The granite base of a measuring machine rests on three jacks. Two stand on the front posts of a welded steel stand; the third stands at the middle of the stand's rear top rail, which is the piece wanted here.

Requirements, with heights from the floor:
- It is welded between two posts whose facing sides are 680 mm apart and 100 mm deep. Its centre line lies 5 mm behind the posts' centre line.
- Its top is at 591 mm, level with the posts. A cover panel below reaches up to 449 mm.
- A 94 × 94 × 20 mm plate is welded on top at mid-length, centred on the posts' centre line. An M20 jack screw passes through it and sticks out up to 15 mm below.
- The jack presses down with up to 4 kN. The rail should sag less than 0.05 mm, so that the base stays level.
- 120 a year.

The limit is sag, not strength, so I use the height on offer. A 60 × 140 × 5 mm rectangular tube fits above the panel with 2 mm to spare. Taken as simply supported, it sags 4,000 × 680³/(48 × 210,000 × 4.2 × 10⁶) = 0.03 mm. A 60 × 60 tube of the same wall would sag about eight times as much.

The jack's end needs room, so a 22 mm hole goes through the top wall at mid-length. It lies 5 mm off the rail's own centre line, because the plate follows the posts. At that weakened section the stress is about 14 MPa, far below the 235 MPa yield of S235.

The tube is sawn to 680 mm and drilled in a jig. A 5.5 mm hole in the underside, 60 mm from one end, lets hot air out while the ends are welded shut.

The part in FreeCAD (millimetres):

```python
"""Rear top rail. Z is the height from the floor; the posts' centre line is at y = -390, and -Y points to the stand's rear."""

import FreeCAD as App
import Part
from FreeCAD import Vector

UP = Vector(0, 0, 1)
DOWN = Vector(0, 0, -1)
CLEARANCE = {2.5: 2.9, 3: 3.4, 4: 4.5, 5: 5.5, 6: 6.6, 8: 9}  # ISO 273, medium
POST = 100
POST_AT = 390
TUBE_AT, TUBE_WIDE, TUBE_WALL, TUBE_LONG = 395, 60, 5, 2 * POST_AT - POST
TOP_TUBE_Z = (451, 591)


def pair(half, middle=0):
    return (middle - half, middle + half)


def boss(point, way, d, length):
    """A cylinder that starts at the point and runs along way."""
    return Part.makeCylinder(d / 2, length, Vector(*point), way)


def oblong(u, v, span, r):
    """A bar over span along X, u along Y and v along Z, with its long edges rounded."""
    long = span[1] - span[0]
    bar = Part.makeBox(long, u[1] - u[0], v[1] - v[0], Vector(span[0], u[0], v[0]))
    return bar.makeFillet(r, [e for e in bar.Edges if abs(e.Length - long) < 1e-6])


def tube(u, v, wall, span, r):
    outside = oblong(u, v, span, r)
    inside = oblong((u[0] + wall, u[1] - wall), (v[0] + wall, v[1] - wall), span, r - wall)
    return outside.cut(inside)


def stand_rail(long, z):
    piece = tube(pair(TUBE_WIDE / 2, -TUBE_AT), z, TUBE_WALL, pair(long / 2), 2 * TUBE_WALL)
    return piece.cut(boss((long / 2 - 60, -TUBE_AT, z[0]), UP, CLEARANCE[5], TUBE_WALL))  # vent for welding


def make_top_rail():
    return stand_rail(TUBE_LONG, TOP_TUBE_Z)


piece = make_top_rail()
piece = piece.cut(boss((0, -POST_AT, TOP_TUBE_Z[1]), DOWN, 22, 2 * TUBE_WALL))  # room for the rear jack

result = piece
Part.show(result)
```
